On the right side of a welding robot's elbow, a cable conduit comes in from outside and its wires turn into the housing; this part has to shield that place from spatter and knocks, and come off for service. Taking the lowest screw as datum (x forward, z up), the machined face has M4 threads at (0, 0), (4, 193) and (−84, 99), and an opening from −55 to 7 in x and from 80 to 166 in z. The conduit, 40 mm thick with its axis 22 mm off the face, crosses the lower rear edge near (−59, 24), rising forward at 48°, and 2,000 covers are needed a year.

The conduit stands up to 42 mm off the face, so a flat plate won't do; this is a deep, rounded hood. A folded sheet box would need welded corners. At 2,000 a year I have it gravity die-cast in A356, with 3° of draft, then mill the rim flat and paint it.

The hood is 55 mm deep with a 4 mm wall. That leaves 51 mm inside, 9 mm over the conduit, for the wires to fan out. Its outline, about 102 by 179 mm, encloses the opening and the conduit's last stretch.

A slot 46 mm wide and 45 mm deep, milled in the rim along the conduit's slope, gives it 3 mm on each side and above.

Three flat ears, 4 mm thick, take the screws outside the hood, where a key reaches them straight on. Their 4.5 mm holes are drilled after the rim is milled.

CAD program (CadQuery, mm):

```python
"""Elbow cover. The origin lies on the elbow's axis, x forward and z up: the lowest screw stands at x = 136, z = 73, and the machined face at y = -125, with the hood toward -y."""

from math import acos, atan2, cos, degrees, dist, radians, sin
import cadquery as cq

CLEAR = {3: 3.4, 4: 4.5, 5: 5.5, 6: 6.6, 8: 9, 10: 11, 16: 18}


def polar(r, angle, centre=(0, 0)):
    return centre[0] + r * cos(radians(angle)), centre[1] + r * sin(radians(angle))


def plane(level):
    """The workplane at y = level, drawn in (x, z) and looking toward -y."""
    return cq.Workplane("XZ", origin=(0, level, 0))


def pad(outline, depth, edge, draft=3):
    """Extrudes an outline toward -y, with draft, and rounds its far edge."""
    return outline.extrude(depth, taper=draft).faces("<Y").edges().fillet(edge)


ELBOW_SIDE = -125
ELBOW_EARS = [(140, 266), (52, 172), (136, 73)]
COVER_WALL, COVER_STOCK, COVER_EAR = 4, 1.2, 4
ELBOW_COVER = [(90, 80), (146, 80), (159, 102), (159, 259), (76, 259), (57, 221), (64, 121)]
COVER_CORNER = 15
ELBOW_COVER_DEPTH = 55


def cover_outline(inset=0):
    """The hood's outline with rounded corners, moved inward by inset."""
    return (
        plane(ELBOW_SIDE + COVER_STOCK)
        .polyline(ELBOW_COVER)
        .close()
        .offset2D(-COVER_CORNER)
        .offset2D(COVER_CORNER - inset)
    )


def lug_outline(ear, inward, r=9, root_r=12, reach=14):
    """A round ear that widens toward its root inside the hood."""
    root = polar(reach, inward, ear)
    tangent = degrees(acos((r - root_r) / reach))
    return (
        plane(ELBOW_SIDE + COVER_STOCK)
        .moveTo(*polar(r, inward + tangent, ear))
        .threePointArc(polar(r, inward + 180, ear), polar(r, inward - tangent, ear))
        .lineTo(*polar(root_r, inward - tangent, root))
        .threePointArc(polar(root_r, inward, root), polar(root_r, inward + tangent, root))
        .close()
    )


# skin
piece = pad(cover_outline(), COVER_STOCK + ELBOW_COVER_DEPTH, 7)
for ear, inward in zip(ELBOW_EARS, (-90, 0, 110)):
    piece = piece.union(pad(lug_outline(ear, inward), COVER_STOCK + COVER_EAR, 1))

# room
piece = piece.cut(pad(cover_outline(COVER_WALL), COVER_STOCK + ELBOW_COVER_DEPTH - COVER_WALL, 3.5))

# rim
piece = piece.cut(plane(ELBOW_SIDE).center(102, 170).rect(128, 220).extrude(-2))

# conduit notch
a, b = (72, 92), (82, 103)
notch = (
    plane(ELBOW_SIDE)
    .center((a[0] + b[0]) / 2, (a[1] + b[1]) / 2)
    .slot2D(dist(a, b) + 2 * 23, 2 * 23, degrees(atan2(b[1] - a[1], b[0] - a[0])))
    .extrude(45)
)
piece = piece.cut(notch)

# screw holes
piece = piece.cut(plane(ELBOW_SIDE).pushPoints(ELBOW_EARS).circle(CLEAR[4] / 2).extrude(COVER_EAR + 1))

result = piece
```
